Each time a robot docks, a sprung pin presses and slides on this contact and passes the charging current.

- Holder: an insulating block with a 6.2 mm hole. The hole's mouth is widened to 15.5 mm, 2 mm deep, and 11 mm of block lie under that seat.
- Behind the block come an M6 nut 3 mm high, a cable terminal for M6, 0.8 thick, and a second such nut.
- The outer face may stand at most 4.7 mm above the seat's floor, and must stand clear of the block.
- Current: 15 A for about an hour and a half, several times a day.
- The sprung pin can arrive a few millimetres off centre.
- It must be replaceable when worn.
- Indoors; the face must not tarnish.
- Two per robot: 2,400 a year.

A round head on a threaded stud can be turned from bar in one piece, so no joint lies between the face and the stud. Free-cutting brass C360 conducts well enough: 15 A through an M6 thread's 20 mm² is 0.75 A/mm². Nickel plating keeps the face from tarnishing.

The head is 15 mm in diameter, to catch a pin that arrives off centre, and fits the seat with 0.25 mm all round. It is 4 mm high, so 2 mm stand out of the block and the face stays under the 4.7 mm limit. A 1 mm chamfer round the face lets the pin slide on without catching.

The stud is 20 mm long. Block, nuts and terminal need 11 + 3 + 0.8 + 3 = 17.8 mm, and the remaining 2.2 mm give the outer nut its full thread. A worn contact comes out after its two nuts.

CAD program (OpenSCAD, mm):

```openscad
// Charge contact.

$fn = 96;

CONTACT_D = 15;
CONTACT_T = 4;
CONTACT_STUD = 20;

rotate_extrude()
    polygon([
        [0, CONTACT_T],
        [CONTACT_D / 2 - 1, CONTACT_T],
        [CONTACT_D / 2, CONTACT_T - 1],
        [CONTACT_D / 2, 0],
        [3, 0],
        [3, 0.7 - CONTACT_STUD],
        [2.3, -CONTACT_STUD],
        [0, -CONTACT_STUD]
    ]);
```
